Design the body of an upright slide with 100 mm of travel. Datum: on its rear mounting face, midway between the carriage's pins; y forward, z up.

- Behind: a carriage with M4 threads at x ±43, z ±43.5, and 4 mm pins at x 0, z ±43.5.
- Guide: one 15 mm profile rail, 200 long, middle at z +16, M3 every 40. Its blocks are 32 wide and 16 high.
- Ball screw: two blocks 43.94 wide, feet 17 below the axis, inner faces at z −71 and +87. The driven end reaches z +135, and a brake below reaches z −101. The nut block's top is 16 above the axis.
- Motor behind the body, on a plate with M3 threads at z +111, 25 to each side of the screw; its belt crosses to the screw between z +124 and +134.
- Home sensor above the rail, on the same seat, M3 at z +128.5 and +135.5. Its lead and the brake's leave to the rear through a snap bush for a 10 mm hole.
- A plate closes each end, with M3 screws at x ±51.5, y 5.

Screw and rail must be parallel within 0.06. The head, 3.8 kg with payload, hangs up to 94 ahead, and the drive can push 390 N against its stops. Splashes are common. 200 a year.

Rail and screw need long parallel seats, and the slide needs side walls against splashes. A 6063-T6 extrusion gives both. It is sawn to 281 mm, milled on the seats and anodised.

Nut block and rail blocks carry the same plate and are both 16 high, so the rail's seat lies level with the screw's axis, at y 23. Rail and screw stand 39 apart: half of each block makes (43.94 + 32) / 2 = 38, which leaves 1 mm.

The screw's blocks stand in a bed 44 wide and 2 deep. Bed, rail seat and the rail's 1.5 mm shoulder are milled in one set-up, which makes them parallel. The blocks have 44 − 43.94 = 0.06 of play in the bed, and against opposite flanks they would use up the whole limit. Both are therefore pushed against the flank nearer the rail before their screws are tightened. The rail stands on a hollow pedestal with 6 mm under it for the threads.

The side walls are 5 thick and 45 high. At their feet they widen to 9 for the M3 threads of the end plates. A window 40 wide, open at the top, lets the belt through.

CAD program (CadQuery, mm):

```python
"""Z body. Origin: the middle of the rear face's lower edge, 141 below the brief's datum."""

import math
import cadquery as cq

DOWEL_FIT = 0.1
PIN_D = 4
NUT_L = 30
NUT_FLANGE_T = 10
BLOCK_W = 44
BLOCK_SCREW_X = 16.5
BEARING_SCREW_Z = 7
TAIL_BLOCK_L = 12
BED_H = 2
BUMPER_H = 9
BUSH_HOLE = 10
RAIL_W = 15
RAIL_PITCH = 40
RAIL_SHOULDER = 1.5
SEAT_T = 6
SENSOR_HOLES = (11.5, 18.5)
BEAM_Z = 628
WEB_T = 6
X_WING_SCREW = (43.5, 43)
Z_W = 112
Z_LIP_H = 45
Z_WALL = 5
Z_BOTTOM = 487
Z_TOP = 768
Z_GROOVE, Z_END_SCREW = 35, (51.5, 5)
Z_POSE = 634
Z_RANGE = (-40, 60)
Z_SCREW_X, Z_RAIL_X, Z_SEAT, Z_RAIL_MID, Z_RAIL_L, Z_NUT, Z_SENSOR = -17, 22, 23, 644, 200, 2, 745
Z_MOTOR = 736
Z_MOTOR_PLATE = (57, 44, 6)
Z_MOTOR_SCREW_X = 25
Z_NOTCH = (-31, 9, 745)
Z_CABLE_HOLE = (40.5, 752)
PITCH = {3: 0.5, 4: 0.7, 5: 0.8, 6: 1, 8: 1.25}
CLEAR = {3: 3.4, 4: 4.5, 5: 5.5, 6: 6.6, 8: 9}
SIDES = (-1, 1)
Z_LEDGE = WEB_T + BED_H
Z_ENDS = (Z_POSE + Z_NUT + Z_RANGE[0] - NUT_L - BUMPER_H, Z_POSE + Z_NUT + Z_RANGE[1] + NUT_FLANGE_T + BUMPER_H)


def drill_point(d):
    return d / 2 / math.tan(math.radians(59))


def tap(m, depth):
    """A blind thread, with the core drilled two pitches further."""
    core, end = m - PITCH[m], depth + 2 * PITCH[m]
    return (
        cq.Workplane("XZ")
        .polyline([(0, 0), (m / 2, 0), (m / 2, depth), (core / 2, depth), (core / 2, end), (0, end + drill_point(core))])
        .close()
        .revolve(360, (0, 0), (0, 1))
    )


def rail_holes(length, middle=0):
    count = length // RAIL_PITCH
    return [middle + (k - (count - 1) / 2) * RAIL_PITCH for k in range(count)]


def block_holes(ends, x=0):
    """Where the screws of a tail block and a bearing block stand: across and along."""
    return [(x + s * BLOCK_SCREW_X, z) for z in (ends[0] - TAIL_BLOCK_L / 2, ends[1] + BEARING_SCREW_Z) for s in SIDES]


def groove(x, y, side, width=1.6, depth=0.8):
    """The corners of a groove in a section's upright wall, going up."""
    return [(x, y - width / 2), (x - side * depth, y - width / 2), (x - side * depth, y + width / 2), (x, y + width / 2)]


def z_section():
    side, inner, outer = Z_W / 2, Z_RAIL_X - RAIL_W / 2 - 1, Z_RAIL_X + RAIL_W / 2 + 3
    shoulder = Z_RAIL_X + RAIL_W / 2
    bed_left, bed_right = Z_SCREW_X - BLOCK_W / 2, Z_SCREW_X + BLOCK_W / 2
    wall = [(side, 0), *groove(side, Z_GROOVE, 1), (side, Z_LIP_H - 1), (side - 1, Z_LIP_H), (side - Z_WALL, Z_LIP_H),
            (side - Z_WALL, 10), (side - 9, 10)]
    pedestal = [(side - 9, WEB_T), (outer, WEB_T), (outer, Z_SEAT + RAIL_SHOULDER),
                (shoulder, Z_SEAT + RAIL_SHOULDER), (shoulder, Z_SEAT), (inner, Z_SEAT)]
    bed = [(inner, Z_LEDGE), (bed_right, Z_LEDGE), (bed_right, WEB_T), (bed_left, WEB_T), (bed_left, Z_LEDGE),
           (9 - side, Z_LEDGE)]
    void = [(inner + 4, WEB_T), (outer - 4, WEB_T), (outer - 4, Z_SEAT - SEAT_T), (inner + 4, Z_SEAT - SEAT_T)]
    return [*wall, *pedestal, *bed, *((-x, y) for x, y in wall[::-1])], void


Z_MOUNTS = [(i * X_WING_SCREW[1], BEAM_Z + j * X_WING_SCREW[0]) for i in SIDES for j in SIDES]
Z_PINS = [(0, BEAM_Z + s * X_WING_SCREW[0]) for s in SIDES]
Z_MOTOR_SCREWS = [(Z_SCREW_X + s * Z_MOTOR_SCREW_X, Z_MOTOR + Z_MOTOR_PLATE[2] / 2) for s in SIDES]
Z_WINDOW = [(x, z - Z_BOTTOM) for x, z in ((Z_NOTCH[0], Z_NOTCH[2]), (Z_NOTCH[1], Z_NOTCH[2]), (Z_NOTCH[1], Z_TOP + 15), (Z_NOTCH[0], Z_TOP + 15))]

length = Z_TOP - Z_BOTTOM
on_seat = rail_holes(Z_RAIL_L, Z_RAIL_MID) + [Z_SENSOR + z for z in SENSOR_HOLES]

outer, void = z_section()
body = cq.Workplane("XY").polyline(outer).close().polyline(void).close().extrude(length)

# the belt's way
window = cq.Workplane("XZ").polyline(Z_WINDOW).close().extrude(-Z_LEDGE).edges("|Y").fillet(4)
body = body.cut(window)

# the rail's and the blocks' threads, from the front
body = (
    body.copyWorkplane(cq.Workplane("ZX", origin=(0, Z_SEAT, 0)))
    .pushPoints([(z - Z_BOTTOM, Z_RAIL_X) for z in on_seat])
    .hole(3, SEAT_T)
)
body = (
    body.copyWorkplane(cq.Workplane("ZX", origin=(0, WEB_T, 0)))
    .pushPoints([(z - Z_BOTTOM, x) for x, z in block_holes(Z_ENDS, Z_SCREW_X)])
    .hole(4, WEB_T)
)

# clearance holes and dowel seats, from the rear
for points, d in ((Z_MOUNTS, CLEAR[4]), (Z_MOTOR_SCREWS, CLEAR[3]), ([Z_CABLE_HOLE], BUSH_HOLE)):
    body = (
        body.copyWorkplane(cq.Workplane("XZ"))
        .pushPoints([(x, z - Z_BOTTOM) for x, z in points])
        .hole(d, Z_LEDGE)
    )
body = (
    body.copyWorkplane(cq.Workplane("XZ"))
    .pushPoints([(x, z - Z_BOTTOM) for x, z in Z_PINS])
    .cskHole(PIN_D + DOWEL_FIT, PIN_D + DOWEL_FIT + 2 * 0.3, 90, WEB_T)
)

# threads in both ends
for s in SIDES:
    end_tap = tap(3, 9).translate((s * Z_END_SCREW[0], Z_END_SCREW[1], 0))
    body = body.cut(end_tap).cut(end_tap.mirror("XY", (0, 0, length / 2)))

result = body
```
